The front bumper of our robot vacuum has a long opening that needs a dark window. Infrared sensors behind it must see through, and people shouldn't see them.

Heights are from the floor, radii from the robot's upright axis. The bumper's face has a radius of 165 mm at height 21.5 and leans inward by 0.76°; its wall is 2.2 mm thick. The opening runs from height 39.5 to 66.9 and 78.5° to each side of the nose, then ends in half circles. Its edges close inward by 0.27 mm per millimetre of depth. At the nose, a square notch 8 mm wide keeps the upper edge at 66.9 right through.

Bumper and window move together towards the sensors, so nothing may come inside radius 161. The robot, 3.15 kg, bumps into furniture all day, at up to 0.31 m/s. 100,000 a year.

A bump at full speed brings ½ × 3.15 × 0.31² = 0.15 J, and the window has to stay clear for the sensors. Polycarbonate takes such knocks. It is dyed dark and moulded in a polished tool.

The band is 2 mm thick throughout, so that it doesn't bend the sensors' beams unevenly. Its bevelled edge seats in the opening from the front like a cork, and it is bonded there. A key just under 8 mm wide fills the notch at the nose and sets the window's position round the curve; the gate sits on it.

The face lies 0.5 mm behind the bumper's. A flat cupboard door then meets the bumper first, which spares the window scratches. Four small nibs, 0.7 mm high, stand on the inside near the ends, still outside radius 161.

CAD program (CadQuery, mm):

```python
"""Window."""

import math
import cadquery as cq

SIDES = (-1, 1)  # left, right
BODY_R = 165
SHOULDER_R = 164.3
SKIRT = 21.5
SHOULDER = 74.5
SIDE_DRAFT = math.degrees(math.atan((BODY_R - SHOULDER_R) / (SHOULDER - SKIRT)))
WINDOW_LOW, WINDOW_HIGH, WINDOW_ARC, WINDOW_BEVEL = 39.5, 66.9, 78.5, 0.27
WINDOW_TAB, WINDOW_TAB_H = (-48, -37), 1.3
WINDOW_KEY = 8


def wall_r(z, inset=0):
    """Radius of the body's drafted side at a height."""
    return BODY_R - inset - (z - SKIRT) * math.tan(math.radians(SIDE_DRAFT))


def ring(outer, inner, low, high):
    """A ring that follows the body's side, between two insets from it."""
    return (
        cq.Workplane("XZ")
        .polyline([
            (wall_r(low, inner), low),
            (wall_r(low, outer), low),
            (wall_r(high, outer), high),
            (wall_r(high, inner), high),
        ])
        .close()
        .revolve(360, (0, 0), (0, 1))
    )


def window_opening(inset=0):
    """The bevelled band with round ends that the window fills; a key in its upper edge centres it."""
    mid, half = (WINDOW_LOW + WINDOW_HIGH) / 2, (WINDOW_HIGH - WINDOW_LOW) / 2 - inset
    inner, outer = (half + (r - wall_r(mid)) * WINDOW_BEVEL for r in (158, 168))
    opening = (
        cq.Workplane("XZ")
        .polyline([(158, mid - inner), (168, mid - outer), (168, mid + outer), (158, mid + inner)])
        .close()
        .revolve(2 * WINDOW_ARC, (0, 0), (0, 1))
        .rotate((0, 0, 0), (0, 0, 1), 180 - WINDOW_ARC)
    )
    for way in SIDES:
        end = (
            cq.Workplane("XZ")
            .polyline([(158, mid), (168, mid), (168, mid + outer), (158, mid + inner)])
            .close()
            .revolve(180, (0, mid), (-way, mid))
            .rotate((0, 0, 0), (0, 0, 1), 180 + way * WINDOW_ARC)
        )
        opening = opening.union(end)
    key = (
        cq.Workplane("XY", origin=(-163.5, 0, mid))
        .rect(9, WINDOW_KEY - 2 * inset)
        .extrude(WINDOW_HIGH - inset - mid)
    )
    return opening.union(key)


edges = (WINDOW_LOW + 0.8, WINDOW_HIGH - 0.9 - WINDOW_TAB_H)
tab_y = math.sqrt(wall_r(WINDOW_LOW, 2.8) ** 2 - WINDOW_TAB[0] ** 2)

result = window_opening(0.03).intersect(ring(0.5, 2.5, 0, WINDOW_HIGH - 0.17))
for z in edges:
    for side in SIDES:
        tab = (
            cq.Workplane("XY", origin=(0, 0, z))
            .moveTo((WINDOW_TAB[1] - 170) / 2, side * (tab_y + 170) / 2)
            .rect(WINDOW_TAB[1] + 170, 170 - tab_y)
            .extrude(WINDOW_TAB_H)
            .intersect(ring(2, 3.2, 0, 90))
        )
        result = result.union(tab)
```
